Function: to take 11.3 A of ripple at 450 V DC out through a capacitor's moulded cover, without letting gas or electrolyte past.

Depths are from the outer contact face. A 16 x 3 mm copper bar with a 6.4 mm hole lies on that face, under an M6 x 12 screw with a 0.7 mm washer, tightened to 2.5 Nm. Provide 12 mm of full thread, as the screw may also be fitted without a bar. From 1 to 5 mm down the terminal passes through an 18.5 mm hole in an insulating plate. The phenolic cover is moulded round it from 5.65 to 16.15 mm down, and must hold it against turning and against being pulled or pushed out. At 20 mm down, three aluminium strips, 10 mm wide, are welded to its end in one ultrasonic shot. That end sits in glycol electrolyte at 85 °C. The second terminal is 31.7 mm away, and 8 mm of air must remain between them. Yearly need: 6,000.

Strips and foil are aluminium and the inner end is wet, so the post is aluminium too: hard-drawn bar of capacitor grade, turned in one piece.

The head is 17 mm across. It passes the plate's hole with 0.75 mm all round, leaves 14.7 mm to the other post, and gives the bar about 180 mm² of contact. Below it the shank is 14 mm, so its end takes the 10 mm strips flat.

The cover's material flows into a groove 2 mm wide and 12.5 mm across, which stops the post moving lengthwise. A knurl on the shank stops it turning. The groove is also the weakest section, because the thread runs through it. There 2.5 Nm gives 2,500 × 6.25 / 2,270 = 7 MPa.

The hole is blind, so no gas can follow the thread. The 5 mm drill goes 16.1 mm deep plus its point, beyond the 12 mm of full thread, and leaves a floor of 2.4 mm.

The part in build123d (millimetres):

```python
"""Terminal, standing on its welded inner end at z = 0; the outer contact face is at z = 20.

The shank is knurled against turning in the cover; the knurl is not drawn.
"""

from build123d import *

POST_D = 17
POST_CHAMFER = 0.3
POST_L, POST_HEAD, SHANK_D = 20, 7.6, 14
KEY_D, KEY_W = 12.5, 2  # groove that keys the post in the cover
KEY_Z = POST_L - POST_HEAD - KEY_W
THREAD_D, THREAD_L, TAP_DRILL, DRILL_L, DRILL_TIP = 6, 14.5, 5, 16.1, 1.5  # 12 of full thread
ON_BASE = (Align.CENTER, Align.CENTER, Align.MIN)
tapped = True

with BuildPart() as post:
    Cylinder(SHANK_D / 2, KEY_Z, align=ON_BASE)
    with Locations((0, 0, KEY_Z)):
        Cylinder(KEY_D / 2, KEY_W, align=ON_BASE)
    with Locations((0, 0, KEY_Z + KEY_W)):
        Cylinder(POST_D / 2, POST_HEAD, align=ON_BASE)
    chamfer([post.edges().sort_by(Axis.Z)[end] for end in (0, -1)], POST_CHAMFER)
    if tapped:
        with Locations((0, 0, POST_L)):
            CounterBoreHole(TAP_DRILL / 2, THREAD_D / 2, THREAD_L, DRILL_L)
        with Locations((0, 0, POST_L - DRILL_L - DRILL_TIP)):
            Cone(0, TAP_DRILL / 2, DRILL_TIP, align=ON_BASE, mode=Mode.SUBTRACT)

result = post.part
```
